This cover hides a steel shutter on the front of a laboratory instrument, travels 150 mm out with it, and must come off by hand without opening it; the shutter stays shut up to 32 N. With y leftward from the instrument's centre, z up from the bench and x forward from the shutter's face, the shutter spans y -145.5 to 54 and z 143 to 283, is 3 mm thick with 4 mm free behind, and has 8.4 mm holes at y 40 and -134, z 151; the surrounding fascia, whose face bows from x 16 at the centre to x 1 at the right edge, has an opening that starts at z 140 and whose right side slants from y -146 to -173 at z 284. Below the opening, from y -25 to 25, a notch cuts the fascia back to x 1, so that fingers can hook behind the cover. A screen panel begins at y 68.25, a cap at z 284.25 and a groove below z 130; 600 self-extinguishing covers are needed yearly.

Since the shutter yields at 32 N, the cover has to let go first. Four posts end on the steel and each has a pocket for a 5 x 2 mm magnet; at about 6 N each they hold 24 N.

Magnets alone would let the cover slide, so two pegs carry its weight of about 1.2 N and fix its place. They are 7.8 mm thick in the 8.4 mm holes, and taper to 4.6 mm at the tip to find them. They reach 3 mm behind the shutter, where 4 mm is free.

The bowed shell, with posts and pegs in one piece, suits injection moulding in PC-ABS V0. Its wall is 2.9 mm. The posts are 11 to 17 mm long, because the face curves back, and are cored; solid 8 mm posts would leave sink marks in front. With coring alone they might still do so: at the root, posts and pegs have walls of 2.2 to 2.5 mm, about 80% of the shell's, where 60%, or 1.7 mm, is the usual limit. So each stands in a round recess in the back of the shell, 13 mm wide and 0.9 mm deep, and its core goes as deep. On the 2 mm that is left there, the largest circle that fits into the joint's section is 2.8 mm across, less than the shell's 2.9 mm; without the recess it would be 3.4 mm.

The shell laps the fascia by 3 mm at the slanted side and 9 mm below, except at the notch, where fingers pull it off. It lies 0.1 mm in front of the fascia, and leaves 0.5 mm to the screen panel.

CAD program (CadQuery, mm):

```python
"""Front cover. Here x runs backward, with the shutter's face at -39; y and z are as in the brief."""

import cadquery as cq

HALF = 196
BOTTOM = 28.5
TOP = 325
SEAM, GAP = 284, 0.5
NOSE = -55
CORNER_TOP = -39
CORNER_BOTTOM = -22
WALL = 3
PALE_TOP, PALE_SLOPE, PALE_SPLIT = 184, 0.19, 68
GROOVE_HIGH = 130
DRAWER_X = -36
SHUTTER_THICK = 3
SILL_Z = 151
MAGNETS, PEGS = [(y, z) for y in (28, -100) for z in (178, 258)], [(40, SILL_Z), (-134, SILL_Z)]


def pale_half(z):
    return PALE_TOP - PALE_SLOPE * (TOP - z)


def bow(inset):
    """All that lies behind the fascia's face, moved inward by inset."""
    wires = []
    for z in (0, 350):
        corner = CORNER_BOTTOM + (CORNER_TOP - CORNER_BOTTOM) * (z - BOTTOM) / (TOP - BOTTOM)
        edge = NOSE + (corner - NOSE) * 1.21 + inset
        wires.append(
            cq.Workplane("XY", origin=(0, 0, z))
            .moveTo(edge, -1.1 * HALF)
            .threePointArc((NOSE + inset, 0), (edge, 1.1 * HALF))
            .lineTo(40, 1.1 * HALF)
            .lineTo(40, -1.1 * HALF)
            .close()
            .val()
        )
    return cq.Workplane(obj=cq.Solid.makeLoft(wires, True))


def pale(low, high, left):
    """A prism along x between two heights, with a slanted right side and an upright left one at y = left."""
    points = [(-pale_half(low), low), (left, low), (left, high), (-pale_half(high), high)]
    return cq.Workplane("YZ", origin=(1, 0, 0)).polyline(points).close().extrude(-100)


def post(*points):
    """A post or recess along x, turned from (x, radius) points."""
    return cq.Workplane("XY").polyline(points).close().revolve(360, (0, 0, 0), (1, 0, 0))


seat = DRAWER_X - SHUTTER_THICK
magnet_post = post((0, 2.55), (0, 4), (-30, 4.4), (-30, 1.7), (-2, 1.98), (-2, 2.55))
peg = post((0, 1.8), (0, 2.3), (-3, 3.9), (-33, 4.2), (-30, 1.5))  # pointed, to find their holes
recess = post((0, 0), (0, 6.7), (-30, 6.3), (-30, 0))  # thins the shell at each root, against sink marks

cover = (
    pale(GROOVE_HIGH + 1, SEAM - GAP, left=PALE_SPLIT - GAP / 2)
    .intersect(bow(-WALL))
    .cut(bow(-0.1))
)
recess_floor, root = bow(-1), bow(-2)  # recesses go 0.9 into the shell; posts and pegs are rooted 1 deeper
for y, z in MAGNETS:
    cover = cover.cut(recess.translate((seat, y, z)).intersect(recess_floor))
    cover = cover.union(magnet_post.translate((seat, y, z)).intersect(root))
for y, z in PEGS:
    cover = cover.cut(recess.translate((DRAWER_X + 3, y, z)).intersect(recess_floor))
    cover = cover.union(peg.translate((DRAWER_X + 3, y, z)).intersect(root))

result = cover
```
